- A door latch's steel bolt drops behind this part and draws the door shut against it.
- Datum: axis of a fixed steel pin, 4 mm in diameter.
- The pin is pressed into two arms with 18 mm between them.
- Bolt: tongue 12 mm wide, with a ramp of about 20° at its tip. Once home, its flat face lies 4 mm from the pin's axis.
- Load: up to 350 N when someone pulls on the latched door; far less while the bolt slides.
- Several operations a day for years, without oil.
- 300 are needed a year.

The bolt's ramp would scrape a fixed pin, so a sleeve turns with it. The bolt's face sets the outside at 8 mm. A 4.1 mm bore gives 0.1 mm of play on the pin and leaves a wall of nearly 2 mm.

It is 17 mm long, so it has 0.5 mm free at each end between the arms and still overlaps the 12 mm tongue by 2.5 mm on each side.

Brass runs dry on a steel pin, and the pressure is low: 350 / (4 x 17) = 5 MPa. It also turns easily. The piece is turned, drilled and parted from bar in one go, and 5 µm of nickel keeps it from tarnishing.

The model, in build123d:

```python
"""Roller."""

from build123d import *

DEPTH = 669
ROLLER_D = 8
ROLLER_L = 17
ROLLER_BORE = 4.1
UP = (Align.CENTER, Align.CENTER, Align.MIN)
CUT = Mode.SUBTRACT


def rod(d, z0, z1, mode=Mode.ADD, at=Location()):
    with Locations(at * Pos(0, 0, min(z0, z1))):
        Cylinder(d / 2, abs(z1 - z0), align=UP, mode=mode)


def span(half):
    return -half, half


def sleeve(bore, *steps):
    """Cylinders of (diameter, from, to) round a bore."""
    with BuildPart() as part:
        for step in steps:
            rod(*step)
        if bore:
            rod(bore, *span(DEPTH), CUT)
    return part.part


result = sleeve(ROLLER_BORE, (ROLLER_D, *span(ROLLER_L / 2)))
```
